Four trays of a serving robot hang between two columns, and this is the rear one, 1,000 a year. Heights are from its foot, x and y from its centre, y rearward. The foot stands on a deck plate with M6 screws from below at (±50, ±10), entering 17 mm. The trays' ledges bear on its front face, 22 mm ahead of the centre, each with M5 screws at x ±35, at heights 60.3, 287.3, 479.3 and 671.3. A cap sits on top at 719 mm, held by M6 screws at (±50, 10). Cables enter the front through a 20 mm hole 15 mm up and run inside to the cap and to an M7 push button in one side, 642 mm up. Each side also takes five M4 × 6 button-head screws at y 3, at heights 101.3, 216.3, 347.3, 408.3 and 519.3; their heads bear on the column itself and hold no other part. Each ledge carries about 60 N. A shove on the top tray adds 90 N sideways, 700 mm up. Guests see the column, and staff wipe it.

The same section serves from foot to cap, so extrusion can supply the hollow for cables and all the fixing points at once; a welded sheet box would need each one added. The column is 140 × 44 mm in 6063 with 2 mm walls. The shove makes 63 N m at the foot, under 3 MPa across the wide section.

Four round ports inside the profile are tapped M6, 20 mm deep, at the foot. The rear two are tapped again at the top for the cap.

A 2 mm wall is too thin for the ledges' M5 threads. Pads run down the inside at x ±35 and bring the metal to 6 mm there, so a ledge could be bolted on at any height. The sides have 5 mm pads for the push button's thread and for five M4 holes on each side. As drawn, the ten M4 screws hold nothing. Unless a part is to be hung on them, they and their holes should be left out, which saves 10,000 tapped holes a year and leaves staff fewer heads to wipe round.

The front edges are chamfered by 4 mm, and a fine groove runs down each side. After sawing to 719 mm, only drilling, tapping and powder coating remain.

The part in build123d (millimetres):

```python
"""Rear column."""

from math import cos, radians, tan
from build123d import *

HEAVY = 3.04
PLATE = 4.76
SLAB = 12.7
FLOOR_Z = 40
POST_L = 165
RISER_L = 40
TOP_Z = FLOOR_Z + POST_L + HEAVY
DECK_PLATE_Z = TOP_Z + RISER_L
FOOT_Z = DECK_PLATE_Z + SLAB
GROMMET_HOLE = 20
REAR_COLUMN_W = 140
REAR_COLUMN_D = 44
REAR_COLUMN_L = 719
REAR_CHAMFER = 4
COLUMN_WALL, PAD_X, PAD_W, PAD_DEEP, PORT_D, PORT_THREAD = 2, 35, 12, 6, 10, 20  # inside of the extrusions
REAR_PORTS = [(x, y) for y in (-10, 10) for x in (-50, 50)]
CAP_PORTS = REAR_PORTS[2:]
COLUMN_INLET_Z, RAIL_SCREW_Z, RAIL_SCREW_Y, CONFIRM_Z, CONFIRM_D = 276, (362, 477, 608, 669, 780), 3, 903, 7
TRAY_Z = (351, 578, 770, 962)
TRAY_EDGE = 22
CARRIER_H = 15.875
LEDGE_SCREW_Z = 12.7
LEDGE_DROP = TRAY_EDGE + CARRIER_H + PLATE  # from a tray's face to its ledges' underside
SIDES = (-1, 1)
UP = (0, 0, 1)
AHEAD = (0, -1, 0)
ON_FLOOR = (Align.CENTER, Align.CENTER, Align.MIN)
CUT = Mode.SUBTRACT


def symmetric(half):
    return half + [(-x, y, r) for x, y, r in reversed(half)]


def turns(corners):
    """Each corner with the ways in and out of it."""
    spots = [Vector(x, y) for x, y, _ in corners]
    return [(p, (p - spots[k - 1]).normalized(), (spots[(k + 1) % len(spots)] - p).normalized(), corners[k][2]) for k, p in enumerate(spots)]


def inset(corners, by):
    moved = []
    for p, a, b, r in turns(corners):
        q = p + Vector(-a.Y - b.Y, a.X + b.X) * (by / (1 + a.dot(b)))
        moved.append((q.X, q.Y, r and max(r - (by if a.cross(b).Z > 0 else -by), 0.5)))
    return moved


def outline(corners, by=0):
    """The face inside the corners, drawn in by so much."""
    edges, ends = [], []
    for p, a, b, r in turns(inset(corners, by)):
        half = radians(a.get_angle(b)) / 2
        ends.append((p - a * r * tan(half), p + b * r * tan(half)))
        if r:
            edges.append(Edge.make_three_point_arc(ends[-1][0], p + (b - a).normalized() * r * (1 / cos(half) - 1), ends[-1][1]))
    edges += [Edge.make_line(ends[k - 1][1], start) for k, (start, _) in enumerate(ends) if (start - ends[k - 1][1]).length > 1e-6]
    face = Face(Wire(edges))
    return face if face.normal_at().Z > 0 else -face


def pins(spots, start, end, mode=Mode.ADD, plane=Plane.XY):
    """A boss, or with CUT a hole, at each spot, from (diameter, height) to a greater height."""
    (d0, z0), (d1, z1) = start, end
    with Locations(*[plane.location * Pos(x, y, z0) for x, y in spots]):
        if d0 == d1:
            Cylinder(d0 / 2, z1 - z0, align=ON_FLOOR, mode=mode)
        else:
            Cone(d0 / 2, d1 / 2, z1 - z0, align=ON_FLOOR, mode=mode)


def holes(spots, d, z0=-10, z1=10, plane=Plane.XY):
    pins(spots, (d, z0), (d, z1), CUT, plane)


def facing(point, way):
    """A place whose z points that way; on an upright face its y points up."""
    way = Vector(way).normalized()
    across = Vector(UP).cross(way)
    return Plane(point, across if across.length > 1e-6 else (1, 0, 0), way).location


def column_outline(w, d, chamfer_size):
    return symmetric([(w / 2 - chamfer_size, -d / 2, 1), (w / 2, chamfer_size - d / 2, 1), (w / 2, d / 2, 3)])


REAR_COLUMN = column_outline(REAR_COLUMN_W, REAR_COLUMN_D, REAR_CHAMFER)


def column_section(corners, d, ports):
    """A hollow extrusion with four screw ports, and pads where it is tapped across."""
    with BuildSketch() as section:
        add(outline(corners))
        add(outline(corners, COLUMN_WALL), mode=CUT)
        with GridLocations(2 * PAD_X, d - PAD_DEEP, 2, 2):
            RectangleRounded(PAD_W, PAD_DEEP, 1)
        for x, y in ports:
            with Locations((x, (y + (d / 2 - 1) * (1 if y > 0 else -1)) / 2)):
                Rectangle(COLUMN_WALL, d / 2 - 1 - abs(y))
        with Locations(*ports):
            Circle(PORT_D / 2)
            Circle(2.5, mode=CUT)
    return section.sketch


def rear_section():
    with BuildSketch() as section:
        add(column_section(REAR_COLUMN, REAR_COLUMN_D, REAR_PORTS))
        with Locations(*[(s * (REAR_COLUMN_W / 2 - 2.5), RAIL_SCREW_Y) for s in SIDES]):
            RectangleRounded(5, 22, 1)
        with Locations(*[(s * REAR_COLUMN_W / 2, RAIL_SCREW_Y - 6) for s in SIDES]):  # the line down each side
            Rectangle(1.2, 1.2, mode=CUT)
    return section.sketch


def wall_holes(way, half, rows):
    """Holes in one wall of a column: (place, diameter) for each (across, height above the floor, diameter)."""
    return [(facing(Vector(way) * half, way) * Pos(across, z - FOOT_Z), d) for across, z, d in rows]


CARRIER_HOLES = [(x, z - LEDGE_DROP + LEDGE_SCREW_Z, 5) for z in TRAY_Z for x in (-PAD_X, PAD_X)] + [(0, COLUMN_INLET_Z, GROMMET_HOLE)]  # M5
RAIL_HOLES = [hole for s in SIDES for hole in wall_holes((s, 0, 0), REAR_COLUMN_W / 2, [(s * RAIL_SCREW_Y, z, 4) for z in RAIL_SCREW_Z])]  # M4
CONFIRM_HOLE = wall_holes((1, 0, 0), REAR_COLUMN_W / 2, [(RAIL_SCREW_Y, CONFIRM_Z, CONFIRM_D)])
REAR_COLUMN_HOLES = wall_holes(AHEAD, REAR_COLUMN_D / 2, CARRIER_HOLES) + RAIL_HOLES + CONFIRM_HOLE
section = rear_section()
length = REAR_COLUMN_L
ports = REAR_PORTS
top_ports = CAP_PORTS
cross_holes = REAR_COLUMN_HOLES

with BuildPart() as bar:
    extrude(section, length)
    holes(ports, 6, 0, PORT_THREAD)  # M6
    holes(top_ports, 6, length - PORT_THREAD, length)
    for place, d in cross_holes:
        holes([(0, 0)], d, -PAD_DEEP - 1, 1, Plane(place))

result = bar.part
```
